In a 460 V motor, each stator slot holds the sides of two coils that belong to different phases. This piece closes the slot's opening and keeps the two phases apart. Sizes are from the motor's axis, along the middle of the slot.

- The slot liner's lips have their outer faces at radius 37.3 and leave a 3 mm opening between them. The liner is 8.6 mm wide inside at that radius.
- The liner's inner floor is at radius 58.5 on the centreline.
- The gap between the finished coils is 2.6 mm wide.
- The iron is 203.2 mm long; the phases must stay apart at the end turns too, which stand up to 13.2 mm out. The coils' corners are rounded there: 8 mm out, the gap between two coils has grown to 5.5 mm, and it widens further on.
- It goes in lengthwise after winding, then resin is trickled in.
- Winding temperature up to 150 °C.
- Needed: 36,000 a year.

One piece can do both jobs if its section is a tee. The section never changes along the slot, so it is extruded and cut to length, with no mould. PPSU insulates well and stays stiff at 150 °C.

The bar is 7.8 mm wide and 0.6 mm thick. It fits inside the liner with 0.4 mm at each edge and laps each lip by 2.4 mm, which makes the path from wire to iron longer.

The stem is 1 mm thick and stands in the 2.6 mm gap between the coils. That leaves 0.8 mm on each side, so it slides in past uneven wires, and resin can follow. It ends 0.3 mm short of the liner's floor.

At 219.2 mm long, it stands 8 mm out of the iron at both ends and so parts the phases where they leave the slot. Over the last 5.2 mm of the end turns the wedge is absent, but there the coils are at least 5.5 mm apart.

The model, in OpenSCAD:

```openscad
// Slot wedge. A tee: its bar laps the liner's lips, and its stem stands in the gap between the coils.

$fn = 96;

STACK = 203.2;
TEETH = 12;
SLOT_MOUTH = 36.8;
SLOT_FLOOR = 57;
HALF_PITCH = 180 / TEETH;
LINER_T = 0.5;
WEDGE_T = 0.6;
WEDGE_W = 7.8;
WEDGE_STEM = 1;  // its stem parts the two phases in a slot
WEDGE_CUFF = 8;

WEDGE_L = STACK + 2 * WEDGE_CUFF;
WEDGE_FROM = SLOT_MOUTH + LINER_T;
WEDGE_TO = (SLOT_FLOOR - LINER_T) / cos(HALF_PITCH) - 0.3;

module wedge() {
    linear_extrude(WEDGE_L) {
        translate([WEDGE_FROM, -WEDGE_W / 2])
            square([WEDGE_T, WEDGE_W]);
        translate([WEDGE_FROM, -WEDGE_STEM / 2])
            square([WEDGE_TO - WEDGE_FROM, WEDGE_STEM]);
    }
}

wedge();
```
